Grippers of up to 6 kg bolt to this last piece of a robot arm, whose front must follow ISO 9409-1-40-4-M6: a 50 mm h8 pilot, a 25 mm H7 recess, four M6 threads and a 6 mm H7 dowel hole on a 40 mm circle. It sits on a reducer's output, 47 mm across, which stands 4 mm proud of its fixed housing and has eight M3 threads on a 40 mm circle, midway between the positions of threads and dowel; the tool face may lie at most 15 mm ahead of that output. The drive's torque peaks at 23 N m, and at the end of the wrist's bend a rubber stop presses with 620 N on the piece's edge, 41 mm from the axis, from 2 mm behind the output's face to 5 mm ahead. Tools are changed often, coolant is about, and 300 are needed a year.

Tools are bolted on and off for years, so the threads and the dowel hole want steel. I turn it from C45 bar, drill it on the mill, tumble it and zinc plate it. The fits must hold after plating, and 8 µm of zinc takes 16 µm off a bore, where 6 H7 allows 12. So the dowel hole and the recesses at front and back are plugged in the bath and oiled afterwards, and the pilot is turned to between 49.96 and 49.98 mm beforehand.

The tool face lies 11 mm ahead of the output, so the M6 threads can run right through those 11 mm. The eight M3 screws share the 40 mm circle with them. Their heads sink 4 mm deep, 1 mm below the tool face, in 6 mm counterbores that leave 1.8 mm of steel to the M6 threads. Friction holds 8 × 3.4 kN × 0.12 × 20 mm ≈ 65 N m, against 23.

At the back a 2 mm deep recess centres the piece on the 47 mm output and still leaves 2 mm over the fixed housing. The rim is 82 mm across and 7 mm wide, which gives the rubber stop its band.

CAD program (OpenSCAD, mm):

```openscad
// Tool flange. z runs forward from the reducer's seat: the output's face is at z = 25, the tool face at z = 36.

$fn = 96;
eps = 0.01;

TOOL_L = 100;  // wrist centre to the flange's face
CLEAR_M3 = 3.4;
LEAD_IN = 0.5;  // chamfer at seats and spigots

// Strain wave unit with a crossed roller bearing; z = 0 is its seat, the output looks to +z.
UNIT_OUT = 25;
UNIT_OUT_D = 47;
UNIT_OUT_PCD = 40;
UNIT_OUT_SCREWS = 8;

NOSE_X = -52;
ADAPTER_T = 12;
TOOL_FACE = TOOL_L + NOSE_X - ADAPTER_T;
TOOL_RIM = [82, 7];  // diameter, thickness
TOOL_PILOT = 50;
TOOL_RECESS = [25, 6.5];  // diameter, depth
TOOL_PCD = 40;
TOOL_BACK = UNIT_OUT - 2;
TOOL_BORE = 16;
RIM_LEAD = 0.8;  // chamfer at the outside

module circle_of(n, pcd, start = 0) {
    for (k = [0 : n - 1])
        rotate([0, 0, start + 360 * k / n])
            translate([pcd / 2, 0, 0])
                children();
}

// A bore that goes down from z = 0, open at the top.
module drill(d, depth) {
    translate([0, 0, -depth])
        cylinder(d = d, h = depth + eps);
}

// The drill goes 0.5 beyond a reamer.
module ream(d, depth) {
    drill(d, depth);
    drill(d - 0.2, depth + 0.5);
}

// The counterbore, sink = [diameter, height], stands above z = 0.
module screw_hole(d, depth, sink) {
    drill(d, depth);
    cylinder(d = sink[0], h = sink[1] + eps);
}

module body() {
    rim_r = TOOL_RIM[0] / 2;
    rim_top = TOOL_BACK + TOOL_RIM[1];
    pilot_r = TOOL_PILOT / 2;
    seat_r = UNIT_OUT_D / 2;
    bore_r = TOOL_BORE / 2;
    recess_r = TOOL_RECESS[0] / 2;
    recess_floor = TOOL_FACE - TOOL_RECESS[1];

    rotate_extrude($fn = 192)
        polygon([
            // outside
            [rim_r - RIM_LEAD, TOOL_BACK],
            [rim_r, TOOL_BACK + RIM_LEAD],
            [rim_r, rim_top - RIM_LEAD],
            [rim_r - RIM_LEAD, rim_top],
            [pilot_r, rim_top],
            [pilot_r, TOOL_FACE - RIM_LEAD],
            [pilot_r - RIM_LEAD, TOOL_FACE],
            // bore
            [recess_r + LEAD_IN, TOOL_FACE],
            [recess_r, TOOL_FACE - LEAD_IN],
            [recess_r, recess_floor],
            [bore_r + LEAD_IN, recess_floor],
            [bore_r, recess_floor - LEAD_IN],
            [bore_r, UNIT_OUT + LEAD_IN],
            [bore_r + LEAD_IN, UNIT_OUT],
            [seat_r, UNIT_OUT],
            [seat_r, TOOL_BACK + LEAD_IN],
            [seat_r + LEAD_IN, TOOL_BACK]
        ]);
}

difference() {
    body();

    // threads, plain
    translate([0, 0, TOOL_FACE])
        circle_of(4, TOOL_PCD, 45)
            drill(6, 13);

    // A zero mark: a notch 1 deep in the rim. Each joint has a pair, which lines up at its zero.
    translate([TOOL_RIM[0] / 2 + 1, 0, TOOL_BACK - eps])
        cylinder(d = 4, h = TOOL_RIM[1] + 2 * eps);

    // dowel
    translate([TOOL_PCD / 2, 0, TOOL_FACE])
        ream(6, 7);

    // screws
    translate([0, 0, TOOL_FACE - 4])
        circle_of(UNIT_OUT_SCREWS, UNIT_OUT_PCD, 22.5)
            screw_hole(CLEAR_M3, 8, sink = [6, 4]);
}
```
